A round satellite and compass receiver, 62 mm across and weighing 35 g, has to stand clear of a multicopter's hub on a flat arm. It sticks down with an adhesive base 52 mm in diameter. Taking the receiver's centre as datum, a metal bracket supports the arm from below: its flat tongue is 36 mm wide, ends 94 mm away, and has M3 holes on the centre line at 107 and 134 mm. Nothing magnetic may be near the compass. Landings reach 3 g; sun and chemical mist are constant. We need 200 a year.

The part needs a flat pad, a neck and two holes, all in one plane, so I rout it from 3 mm phenolic laminate. The sheet is non-magnetic, doesn't corrode and needs no coating or bending.

The pad is 60 mm across. It supports the whole 52 mm adhesive base yet stays hidden under the receiver's rim. The neck is 30 mm wide and runs back to 147 mm, 13 mm beyond the last screw.

At 3 g the receiver weighs about 1 N. At the nearer screw that is 0.11 N m over the 26.6 mm beside the hole, under 3 MPa, so strength doesn't set the thickness. Fillets of 15 mm blend neck into pad, where a knock on the receiver would otherwise start a crack.

CAD program (CadQuery, mm):

```python
"""Antenna paddle."""

import math

import cadquery as cq

CLEAR = {3: 3.4, 4: 4.5, 5: 5.3}  # clearance holes
PADDLE_SCREWS = (235, 262)
PADDLE_IN = 222
PADDLE_W = 30
PADDLE_T = 3
PUCK_R = 369
PUCK_D = 62

head_r = PUCK_D / 2 - 1
tip_x = PADDLE_IN - PUCK_R
neck_x = -math.sqrt(head_r**2 - (PADDLE_W / 2) ** 2)  # where the arm meets the round head

paddle = (
    cq.Workplane("XY")
    .moveTo(tip_x, -PADDLE_W / 2)
    .lineTo(neck_x, -PADDLE_W / 2)
    .threePointArc((head_r, 0), (neck_x, PADDLE_W / 2))
    .lineTo(tip_x, PADDLE_W / 2)
    .close()
    .extrude(PADDLE_T)
)
paddle = paddle.edges("|Z").edges(">X").fillet(15)
paddle = paddle.edges("|Z").edges("<X").fillet(5)
paddle = (
    paddle.faces(">Z")
    .workplane(origin=(0, 0, 0))
    .pushPoints([(x - PUCK_R, 0) for x in PADDLE_SCREWS])
    .hole(CLEAR[3])
)

result = paddle
```
